At each end of a massage chair's roller track, a cross member holds two channel rails apart and bars the way out for the carriage wheels that run inside them. The rails' 2 mm webs face each other 406 mm apart, each with a 6.5 mm hole on the channel's centre line for an M6 × 12 screw from outside. Should a limit switch fail, the carriage runs against the member with 750 N in all, half on each side: at the track's lower end with the flanges of two wheels, up to 47 mm from the webs, at its upper end with the chassis's two side plates, up to 55 mm from them; 6,000 a year, indoors.

This is a spacer and an emergency stop in one. A round bar does both, since wheels and chassis can meet it from any side.

I saw 12 mm bright S235 bar to 406 mm, which sets the distance between the webs. The chassis has the longer lever, and each of its side plates bends the bar with 375 × 55 = 20,600 N mm. Over a section modulus of 170 mm³ that gives 121 MPa, well under the 235 MPa yield.

Both ends are tapped M6, 14 mm deep. The screw reaches 10 mm in after the 2 mm web, so it clamps before it bottoms. The 12 mm bar leaves 3 mm of wall round the thread. Both ends are the same, so the bar can't be fitted the wrong way round. Zinc plating protects it and leaves the threads usable.

CAD program (FreeCAD, mm):

```python
"""End bar."""

from math import radians, tan

import FreeCAD as App
import Part
from FreeCAD import Vector

THREAD_PITCH = {3: 0.5, 4: 0.7, 5: 0.8, 6: 1, 8: 1.25}
RAIL = (50, 45, 2)
RAIL_Y = 205
END_BAR_D = 12


def rod(at, along, d, length):
    return Part.makeCylinder(d / 2, length, at, along)


def blind(at, along, d, depth):
    """The room of a blind tapped hole with the drill's point; it is drilled two pitches deeper."""
    r, floor = round(d - THREAD_PITCH[d], 1) / 2, depth + 2 * THREAD_PITCH[d]
    thread = rod(at - along, along, d, depth + 1)
    drill = rod(at, along, 2 * r, floor)
    point = Part.makeCone(r, 0, r * tan(radians(31)), at + along * floor, along)
    return thread.multiFuse([drill, point]).removeSplitter()


Z = Vector(0, 0, 1)


def tapped_post(d, length, thread, depth):
    post = rod(Vector(0, 0, 0), Z, d, length)
    post = post.cut(blind(Vector(0, 0, length), Z * -1, thread, depth))
    return post.cut(blind(Vector(0, 0, 0), Z, thread, depth))


def make_end_bar():
    return tapped_post(END_BAR_D, 2 * (RAIL_Y - RAIL[2]), 6, 14)


result = make_end_bar()
Part.show(result)
```
